A floor robot of about half a kilogram runs on four equal wheels, 28 mm across, at about 190 rpm. Each needs a tyre that grips dusty wood and tile without marking them, and that stays on when the wheel is scrubbed sideways. The hub's rim is 23 mm in diameter and 10 wide, falling to 22.8 at its edges. A ridge 24 mm in diameter runs round its middle, 1.2 wide at the top and 2.4 at the foot. A wheel normally carries about 1.1 N, and up to 50 N when someone leans on the robot above it. With four on each robot, 800,000 are needed a year.

Grip and sideways hold are the two needs. TPE gives the grip, and it can be moulded and stripped off a core with an undercut, so the inside simply copies the rim and its ridge. All inside diameters are 2.5% under the hub's: the tyre is stretched on and holds by its own tension, while the ridge stops it from walking off sideways. No glue is needed.

The outside is moulded 27.5 mm across at the crown and falls to 25.5 at the edges, so the wheel scrubs on its middle when it is turned on the spot. Thirty grooves on each side, 0.9 mm wide and up to 0.7 deep, give dust somewhere to go. They stop 0.5 mm short of the centre line, which leaves a plain band 1 mm wide to roll on. The mould parts at the crown.

These are sizes before the tyre is stretched on, which makes it grow. Moulded at 28 mm, it would have a wall of 2.3 mm under the crown. On the 24 mm ridge that thins only to about 2.25, so the wheel would come out at 2 x (12 + 2.25) = 28.5 mm, 0.5 over its 28. The whole outside, with the floors of its grooves, is therefore moulded 0.5 mm smaller in diameter. The wall under the crown is then 2.05 mm and thins to about 2, which brings the wheel to 2 x (12 + 2) = 28 mm.

CAD program (CadQuery, mm):

```python
"""Tyre."""

import math
import cadquery as cq

DRAFT = 1
WHEEL_D = 28
WHEEL_W = 10
RIM_D = 23
TREADS = 30
TYRE_STRETCH = 0.025
TYRE_GROWTH = 0.5  # the outside gains this in diameter as the tyre is stretched on


def rim_line():
    """The hub's outside, with the ridge that keeps the tyre on."""
    r, half = RIM_D / 2, WHEEL_W / 2
    return [(r - 0.1, -half), (r, -1.2), (r + 0.5, -0.6), (r + 0.5, 0.6), (r, 1.2), (r - 0.1, half)]


def make_tyre():
    r, half = (WHEEL_D - TYRE_GROWTH) / 2, WHEEL_W / 2
    inside = [(x * (1 - TYRE_STRETCH), z) for x, z in rim_line()]
    tyre = (
        cq.Workplane("XZ")
        .polyline([*inside, (r - 1, half), (r - 0.1, half - 2.5), (r, 0), (r - 0.1, 2.5 - half), (r - 1, -half)])
        .close()
        .revolve(360, (0, 0, 0), (0, 1, 0))
    )

    # tread grooves, 0.9 wide near the middle and widening towards the tyre's side
    depth = half - 0.5
    spread = 2 * depth * math.tan(math.radians(DRAFT))
    treads = (
        cq.Workplane("XY", origin=(0, 0, -half))
        .polarArray(r + 0.15, 0, 360, TREADS)
        .rect(1.7 + spread, 0.9 + spread)
        .extrude(depth, taper=DRAFT)
    )
    return tyre.cut(treads).cut(treads.mirror("XY"))


result = make_tyre()
```
